- Job: the top deck of a six-armed drone's body. It ties the arm roots together.
- Datum: body centre, underside of the deck.
- Arm roots: six flat tops at 30°, 90° and so on. Each has four M3 threads, at radii 131 and 146.5 mm, 15.5 mm either side of the arm's line.
- Posts: six, M3, at radius 122 mm, at 0°, 60° and so on.
- Side panels: six, 2 mm thick, outer faces 138 mm from the centre, square to the post directions. Each has two tabs, 12 mm wide and 3 mm tall, 28 mm either side of its middle.
- Electronics: an 88 x 62 mm sprung tray floats at deck level in the centre. Power plugs below it, out to radius 66 mm, are reached from above.
- A mast stands over the arm root at 270°, radius 146.5 mm. Its lead has a 6.3 mm wide plug.
- Load: 800 N radially at any arm root.
- 200 a year.

The deck works in its own plane, so a flat sheet does the job. I rout it from 3 mm phenolic laminate: no tooling for 200 a year, and every hole comes from one setting. At an arm root, 800 N over four M3 screws gives 800 / (4 x 3 x 3) = 22 MPa of bearing.

The outline is a hexagon 283 mm across flats, with its corners cut at 150.5 mm over the arm roots. That leaves 3.4 mm of laminate outside the panel slots. The slots are 2.2 mm wide with round ends, long enough for a square tab to enter.

A hexagonal opening, 180 mm across flats with 15 mm corners, clears the floating tray and gives a hand room at the plugs. Its corners point at the posts and still leave nearly 19 mm to their holes. A 9 mm notch, open to the edge, lets the mast's lead in with its plug on.

The model, in CadQuery:

```python
"""Upper plate."""

import math
import cadquery as cq

M3_CLEAR = 3.4
ARM_ANGLES = [30 + 60 * k for k in range(6)]
SIDE_ANGLES = [60 * k for k in range(6)]
UPPER_T = 3
PLATE_SIDE, PLATE_CORNER, PLATE_R = 141.5, 150.5, 3  # centre to a side and to a cut corner
HATCH_SIDE, HATCH_R = 90, 15  # opening in the upper plate
PANEL_T = 2
PANEL_OUT = 138
TAB_W = 12
TAB_SLOT = 2.2
TAB_END = 0.5
PANEL_TABS = (-28, 28)
BODY_POST_R = 122
PIVOT_R = 161
FORK_SCREWS = [(x, y) for x in (-14.5, -30) for y in (-15.5, 15.5)]
MAST_Y = -(PIVOT_R + FORK_SCREWS[0][0])
MAST_NOTCH_W = 9
MAST_NOTCH_IN = 7.5


def polar(r, angle, across=0):
    a = math.radians(angle)
    return r * math.cos(a) - across * math.sin(a), r * math.sin(a) + across * math.cos(a)


def cut_hexagon(side, corner, radius, thickness):
    """The body's plan: a hexagon with its corners cut square to the arms."""
    half = (side - corner * math.cos(math.radians(30))) / math.sin(math.radians(30))
    corners = [polar(corner, a, s * half) for a in ARM_ANGLES for s in (-1, 1)]
    return cq.Workplane("XY").polyline(corners).close().extrude(thickness).edges("|Z").fillet(radius)


PLATE_SCREWS = [polar(PIVOT_R + x, a, y) for a in ARM_ANGLES for x, y in FORK_SCREWS]
BODY_POSTS = [polar(BODY_POST_R, a) for a in SIDE_ANGLES]
PANEL_SLOTS = [(*polar(PANEL_OUT - PANEL_T / 2, a, t), a + 90) for a in SIDE_ANGLES for t in PANEL_TABS]

hatch = (
    cq.Workplane("XY")
    .polygon(6, 2 * HATCH_SIDE / math.cos(math.radians(30)))
    .extrude(UPPER_T)
    .edges("|Z")
    .fillet(HATCH_R)
)
# under the mast's foot, open to the edge
mast_notch = (
    cq.Workplane("XY", origin=(0, MAST_Y, 0))
    .rect(MAST_NOTCH_W, 2 * MAST_NOTCH_IN)
    .extrude(UPPER_T)
    .edges("|Z")
    .fillet(2)
)
screw_holes = (
    cq.Workplane("XY")
    .pushPoints(PLATE_SCREWS + BODY_POSTS)
    .circle(M3_CLEAR / 2)
    .extrude(UPPER_T)
)

plate = cut_hexagon(PLATE_SIDE, PLATE_CORNER, PLATE_R, UPPER_T).cut(hatch)
for x, y, angle in PANEL_SLOTS:
    slot = (
        cq.Workplane("XY", origin=(x, y, 0))
        .slot2D(TAB_W - TAB_END + TAB_SLOT, TAB_SLOT, angle)
        .extrude(UPPER_T)
    )
    plate = plate.cut(slot)
plate = plate.cut(screw_holes).cut(mast_notch)

result = plate
```
